This is the closed body round the motor and screw of an electric leg. A separate cover takes the thrust. It lies against the side opposite the plugs and 1 mm off the two sides beside it, and its inner bends have a radius of 4 mm. Datum: lower end, on the leg's axis.

- End plates close it at 0 and 504 mm.
- Inside are blocks 82 mm square. Eight bushes, 14.05 mm across, are pressed into them from two opposite sides, 30 mm either side of the axis, at 242 and 481 mm. Their flanges, 18 mm across and 90 mm apart, hold the housing.
- On a third side, two cable plugs up to 22 mm across, at 71 and 114 mm, are fitted by hand. A grease nipple travels with the screw's nut, and stands at 340 mm at mid stroke.
- A hood covers the plugs. Its two hooks, 2 mm thick and 31 mm either side of the axis, enter between 122 and 136 mm and slide 7 mm down. Two M4 screws hold it at 8 mm, 21 mm either side; a flush M3 screw sits between them.
- Indoor dust; 720 a year.

With no thrust to carry, the body can be plain tube: 90 x 90 x 3 mm in 6063-T6, sawn to 504 mm. Stock tube normally has sharp corners, which would foul the cover's bends by 1 mm. So it is extruded to order, with corners of 5 mm outside and 2 mm inside; 720 a year take 363 m, about a tonne, enough for a die of its own. Its 84 mm bore leaves 1 mm all round the 82 mm blocks, so it guides nothing and needs no machining inside. The bushes set its position, through 14.25 mm holes drilled in a jig: 0.2 mm of play takes up the spacing errors of eight holes.

The third side is milled. A window 48 mm wide, from 46 to 140 mm, leaves 13 mm for fingers on each side of the larger plug. Two slots, 4 mm wide and 17.5 mm long, let the hood's hooks in and allow their slide. A 10 mm hole at 340 mm reaches the grease nipple at mid stroke and takes a rubber plug.

At the lower end are two 4.5 mm holes for the hood's screws and a countersunk one for the M3, which would otherwise lift the hood. The outside is powder-coated, with the eight bush holes plugged and a 20 mm circle round each masked. A coat of 0.08 mm would take 0.16 mm of the play in the holes, and make the body 90.16 mm wide between flanges 90 mm apart.

CAD program (FreeCAD, mm):

```python
"""Leg housing."""

import FreeCAD as App
import Part
from FreeCAD import Vector

STROKE_IN = 52
CLEAR = {3: 3.4, 4: 4.5, 5: 5.5, 6: 6.6, 8: 9, 10: 11}
BODY, BODY_WALL, BODY_R, BODY_Z = 90, 3, 5, (54, 558)
BODY_LENGTH = BODY_Z[1] - BODY_Z[0]
POST_HOLE = 14.25
COVER_SCREW_X, BLOCK_SCREW_Z, HEAD_SCREW_Z = 30, 296, 535
T_HOOD = 2
HOOD_HALF = 32
HOOD_SCREW = (21, 62)
WINDOW_Z, WINDOW_WIDTH = (100, 194), 48  # room for fingers at the plugs
HOOK_Z = (175, 183)
HOOK_SLIDE = 7
HOOK_SLOT = 4
HOOK_Y, HOOK_SLOT_Z = HOOD_HALF - T_HOOD / 2, (HOOK_Z[0] - 0.5, HOOK_Z[1] + HOOK_SLIDE + 2)
TAIL_SCREW = (0, HOOD_SCREW[1])
MOTOR_Z = 234
BLOCK_LENGTH = 88
BLOCK_TOP = MOTOR_Z + BLOCK_LENGTH
NUT_FLANGE = 10
BUFFER_LENGTH = 25
CARRIER_Z = BLOCK_TOP + BUFFER_LENGTH + STROKE_IN
GREASE_Z = CARRIER_Z - NUT_FLANGE / 2
GREASE_PORT = 10
HEADS = {"ISO4762": {3: (5.5, 3), 4: (7, 4), 5: (8.5, 5), 6: (10, 6), 8: (13, 8)}, "ISO7380": {3: (5.7, 1.65), 4: (7.6, 2.2), 5: (9.5, 2.75), 6: (10.5, 3.3), 8: (14, 4.4)},
         "ISO10642": {3: (6.72, 1.86), 4: (8.96, 2.48), 6: (13.44, 3.72)}}


def both_sides(*corners):
    """The corners, and back along their mirror image."""
    return [*corners, *((-c[0], *c[1:]) for c in reversed(corners))]


def bores(d, plane, depth, *points):
    """Holes from the plane along its normal."""
    return [Part.makeCylinder(d / 2, depth, Vector(x, y, 0)).transformed(plane.toMatrix()) for x, y in points]


def slots(length, width, plane, depth, *points):
    """Slots from the plane along its normal, their length along its y."""
    r, h = width / 2, length / 2 - width / 2
    cutters = []
    for x, y in points:
        a, b = Vector(x + r, y - h, 0), Vector(x + r, y + h, 0)
        c, d = Vector(x - r, y + h, 0), Vector(x - r, y - h, 0)
        outline = Part.Wire([
            Part.LineSegment(a, b).toShape(),
            Part.Arc(b, Vector(x, y + h + r, 0), c).toShape(),
            Part.LineSegment(c, d).toShape(),
            Part.Arc(d, Vector(x, y - h - r, 0), a).toShape(),
        ])
        cutters.append(Part.Face(outline).extrude(Vector(0, 0, depth)).transformed(plane.toMatrix()))
    return cutters


def rounded_box(width, r):
    """A square bar of the body's length with rounded long edges."""
    box = Part.makeBox(width, width, BODY_LENGTH, Vector(-width / 2, -width / 2, 0))
    return box.makeFillet(r, [e for e in box.Edges if abs(e.Length - BODY_LENGTH) < 1e-6])


def upright(y):
    """The plane at y whose coordinates are x and z; its normal is -y."""
    return App.Placement(Vector(0, y, 0), App.Rotation(Vector(1, 0, 0), 90))


def shifted(points, dx=0, dy=0):
    return [(x + dx, y + dy, *r) for x, y, *r in points]


COVER_SCREWS = [(x, z) for x in (-COVER_SCREW_X, COVER_SCREW_X) for z in (BLOCK_SCREW_Z, HEAD_SCREW_Z)]
HOOD_SCREWS = both_sides(HOOD_SCREW)

local = lambda points: shifted(points, 0, -BODY_Z[0])
# its coordinates are y and z; its normal is +x
inner_side = App.Placement(Vector(-BODY / 2, 0, 0), App.Rotation(Vector(0, 1, 0), Vector(0, 0, 1), Vector(1, 0, 0)))

housing = rounded_box(BODY, BODY_R).cut(rounded_box(BODY - 2 * BODY_WALL, BODY_R - BODY_WALL))

cutters = bores(POST_HOLE, upright(BODY / 2), BODY, *local(COVER_SCREWS))
cutters += bores(CLEAR[4], inner_side, BODY_WALL, *local(HOOD_SCREWS))
cutters += bores(GREASE_PORT, inner_side, BODY_WALL, *local([(0, GREASE_Z)]))

# countersunk tail screw, 90 degrees
tail = local([TAIL_SCREW])[0]
head_r = HEADS["ISO10642"][3][0] / 2
screw_r = CLEAR[3] / 2
cutters += bores(CLEAR[3], inner_side, BODY_WALL, tail)
cutters.append(Part.makeCone(head_r, screw_r, head_r - screw_r, Vector(*tail, 0)).transformed(inner_side.toMatrix()))

cutters += slots(WINDOW_Z[1] - WINDOW_Z[0], WINDOW_WIDTH, inner_side, BODY_WALL,
                 *local([(0, sum(WINDOW_Z) / 2)]))
cutters += slots(HOOK_SLOT_Z[1] - HOOK_SLOT_Z[0], HOOK_SLOT, inner_side, BODY_WALL,
                 *local(both_sides((HOOK_Y, sum(HOOK_SLOT_Z) / 2))))

for cutter in cutters:
    housing = housing.cut(cutter)

result = housing.removeSplitter()
Part.show(result)
```
